Vibration must not turn a cable adjuster on a clutch lever, and this ring locks it. It runs on the adjuster's M8 × 1.25 thread and jams against the flat end of an aluminium nose, which is 12.5 mm wide, centred on the thread, and reaches 6.5 mm to the front of its axis. At the working setting there are 5.5 mm between nose and adjuster head, of which the 2 mm next to the head have no thread, and the ring needs at least one turn of slack there. Riders turn it with bare or gloved fingers, without tools. A 2 mm cable wire has to pass sideways to the thread's centre when the cable is changed. Rain and mud reach it. Yearly need: 100,000.

Finger grip decides the diameter. At 15.5 mm the ring stands 1.5 mm proud of the nose on each side and 1.25 mm in front, and a straight knurl of 50 teeth keeps it from slipping under a glove.

A thickness of 4 mm gives 3.2 turns of thread, 2.8 of them engaged at the working setting. It leaves 1.5 mm of the 5.5 mm space, or 1.2 turns to back off. A 3 mm slit from rim to bore passes the wire; set out of line with the adjuster's own opening, it also helps to keep the wire in.

I turn, knurl and tap it from free-cutting steel bar, with the jamming face cut true to the thread so that it bears evenly. The slit is milled last, and zinc plating guards against rust. How well finger torque holds under vibration remains to be tested.

CAD program (CadQuery, mm):

```python
"""Lock ring. Axis z, the face that jams on the nose at z = 0, slit toward +x."""

from math import cos, pi, sin
import cadquery as cq

SLIT = 3  # passes a 2 mm wire
ADJ_D = 8
LOCK_D, LOCK_T, LOCK_TEETH = 15.5, 4, 50  # as thick as a thin M8 nut
KNURL_DEEP, BREAK = 0.2, 0.4


def knurl(d, teeth):
    """The corners of a straight knurl."""
    radii = [d / 2 - KNURL_DEEP, d / 2] * teeth
    return [(r * cos(pi * k / teeth), r * sin(pi * k / teeth)) for k, r in enumerate(radii)]


# The blank is oversize by BREAK all round, so its chamfer runs out past the knurl's tips
blank = (
    cq.Workplane("XY")
    .circle(LOCK_D / 2 + BREAK)
    .extrude(LOCK_T)
    .edges("%CIRCLE")
    .chamfer(2 * BREAK)
)
slit = cq.Workplane("XY").box(LOCK_D, SLIT, 3 * LOCK_T, centered=(False, True, True))

result = (
    cq.Workplane("XY")
    .polyline(knurl(LOCK_D, LOCK_TEETH))
    .close()
    .extrude(LOCK_T)
    .intersect(blank)
    .cut(cq.Workplane("XY").circle(ADJ_D / 2).extrude(LOCK_T))
    .cut(slit)
)
```
